- Brings three phases and earth through a servo motor's aluminium frame; 20,000 a year.
- Datum: centre of the frame's connector face; x across, y rearward, z up.
- Frame: pocket 14.6 x 12.6 at its floor, z = −2.9. From there a slot 9 x 2.5, centred on x = −1.5, y = 5, passes metal down to z = −7.2. At x = 4.5, y = 0 a contact socket for the earth tail is pressed into the floor, down to z = −6.3; it earths the frame.
- Contacts: 0.5 brass at x = −4.5, −1.5, 1.5 (phases) and 4.5 (earth). Each has two blades 3.4 wide, at y = ±2.95, up to z = 3.3, on a strap from z = −2.1 to −1.1. Tails 1.2 wide: phases at y = 5 to z = −12.2, earth at y = 0 to z = −6.
- Plug: two noses, one per row, with ribs just under 1.2 wide at x = ±3 on their rear sides. Reversed, it must stop before touching a blade.
- 48 V, 14 A peak, 90 °C; watertight when mated.

Four contacts have to be held, insulated and sealed at once, so PBT-GF30 is moulded round them. The floor is 2.6 thick and buries each strap with 0.8 above and below.

The body is 14.4 x 12.4, which leaves 0.1 round it in the pocket for sealant. It rises to 3.7, so the blades end 0.4 below the rim. Two cells, 12.6 x 4.7, take the plug's noses, with a 1.2 wall between the rows.

Bare tails would pass close to the frame's metal. A guard of 8.3 x 2.1 is moulded round the three phase tails and runs down to z = −8, 0.8 mm past the metal.

The middle and rear walls have keyways 0.5 deep for the plug's ribs, from the rim to the cells' floors. The front wall has none at x = ±3, so a reversed plug that is pushed in square stops with one pair of ribs on that rim and the other on the middle wall's, 0.4 above the blades. Only the rear wall has rim notches too. In the middle wall they would go right through and 0.8 down, so nothing at rim height would hold the second nose: a push on the plug's middle would tip it, and that nose would go about 0.9 past the tips of the rear blades. The keyways alone leave the middle wall's rim whole from y = −0.1 to 0.6, so a push on the plug's middle falls between its two supports. A push behind y = 0.6 can still tip it about that edge, and 6° bring the nose onto the rear blades (0.4 down, 3.65 behind the edge). So the front wall has two keyways of its own, at x = ±5, and the plug's designer is asked for two more ribs like the others to run in them, on the front side of the front nose. Reversed, these ribs land on the rear wall's rim, which is whole there. The plug then rests at z = 3.7 on both outer walls, and a push between them can't tip it. A plug without these two ribs goes in too, but reversed, a push behind y = 0.6 still tips it onto the blades. A reversed plug, pushed at its edges too, has to be tried on the first samples. The price is a wall of about 0.35 at the keyways, at the rear and in front. The model below doesn't include the plug.

CAD program (CadQuery, mm):

```python
"""Power receptacle."""

import cadquery as cq

SHELL_DRAFT = 0.5
POWER_SIZE, POWER_H, POWER_CORNER, POWER_CELL, POWER_ROWS = (14.4, 12.4), 3.7, 1.2, (12.6, 4.7), 5.9
POWER_SUNK = 2.9
POWER_FLOOR = 0.3
RIM_NOTCH = (1.2, 2, 0.8)  # in the rear wall only; the middle wall's rim has to hold a reversed plug
KEY_WAY = 0.5  # runs from the rim to the cell's floor, so the plug's ribs can reach its noses' ends; reversed, they stop on the three walls' rims
FRONT_KEY_AT = 5  # the front wall's keyways, on both sides of the middle; clear of the rear wall's, so that a reversed plug rests on both walls
BLADE_W, BLADE_T, BLADE_PITCH, BLADE_TOP, TIP = 3.4, 0.5, 3, 3.3, 0.4
STRAP, TAIL_W, TAIL_TIP = (-2.1, -1.1), 1.2, 0.3
PHASE_TAIL, EARTH_TAIL = (5, -12.2), (0, -6)  # place along the motor, and end
TAIL_GUARD, TAIL_GUARD_R, TAIL_GUARD_END = (8.3, 2.1), 0.5, -8  # moulded round the phase tails where they pass through the frame
CELL_CORNER = 0.3


def drafted(origin, size, corner, height, draft):
    """A rounded block that narrows from its origin toward height, which may be negative."""
    profile = cq.Sketch().rect(*size).vertices().fillet(corner)
    block = cq.Workplane("XY").placeSketch(profile).extrude(abs(height), taper=draft)
    if height < 0:
        block = block.mirror("XY")
    return block.translate(origin)


BLADE_X = [BLADE_PITCH * (k - 1.5) for k in range(4)]  # U, V, W, earth


def contact_corners(tail_at, tail_end):
    """Two blades on one strap, and the tail: along the motor, and height over the pad."""
    near, far = (POWER_ROWS - BLADE_W) / 2, (POWER_ROWS + BLADE_W) / 2
    (low, high), front, back = STRAP, tail_at - TAIL_W / 2, tail_at + TAIL_W / 2
    tail = [(front, low), (front, tail_end + TAIL_TIP), (front + TAIL_TIP, tail_end), (back - TAIL_TIP, tail_end), (back, tail_end + TAIL_TIP)]
    shoulder = [(back, high), (far, high)] if back > far else [(back, low), (far, low)]
    return [(-far, low), *tail, *shoulder, (far, BLADE_TOP - TIP), (far - TIP, BLADE_TOP), (near + TIP, BLADE_TOP), (near, BLADE_TOP - TIP), (near, high),
            (-near, high), (-near, BLADE_TOP - TIP), (-near - TIP, BLADE_TOP), (TIP - far, BLADE_TOP), (-far, BLADE_TOP - TIP)]


def placed_contacts():
    tails = [PHASE_TAIL, PHASE_TAIL, PHASE_TAIL, EARTH_TAIL]
    return [
        cq.Workplane("YZ", origin=(x - BLADE_T / 2, 0, 0)).polyline(contact_corners(*tail)).close().extrude(BLADE_T)
        for x, tail in zip(BLADE_X, tails)
    ]


def power_receptacle_shell():
    shell = drafted((0, 0, -POWER_SUNK), POWER_SIZE, POWER_CORNER, POWER_SUNK + POWER_H, SHELL_DRAFT)
    shell = shell.union(drafted((BLADE_X[1], PHASE_TAIL[0], -POWER_SUNK), TAIL_GUARD, TAIL_GUARD_R, TAIL_GUARD_END + POWER_SUNK, SHELL_DRAFT))
    for y in (-POWER_ROWS / 2, POWER_ROWS / 2):
        shell = shell.cut(drafted((0, y, POWER_H), POWER_CELL, CELL_CORNER, -POWER_H - POWER_FLOOR, SHELL_DRAFT))
    notches = (
        cq.Workplane("XY", origin=(0, POWER_ROWS, POWER_H))
        .pushPoints([(-BLADE_PITCH, 0), (BLADE_PITCH, 0)])
        .box(RIM_NOTCH[0], RIM_NOTCH[1], 2 * RIM_NOTCH[2])
    )
    key_places = [(side * BLADE_PITCH, row * POWER_ROWS / 2) for side in (-1, 1) for row in (-1, 1)]
    key_places += [(side * FRONT_KEY_AT, -POWER_ROWS / 2 - POWER_CELL[1]) for side in (-1, 1)]
    keyways = (
        cq.Workplane("XY")
        .pushPoints(key_places)
        .rect(RIM_NOTCH[0], 2 * KEY_WAY)
        .extrude(POWER_H + POWER_FLOOR, taper=SHELL_DRAFT)
        .mirror("XY")
        .translate((0, POWER_CELL[1] / 2, POWER_H))
    )
    return shell.cut(notches).cut(keyways)


receptacle = power_receptacle_shell()
for contact in placed_contacts():
    receptacle = receptacle.cut(contact)

result = receptacle
```
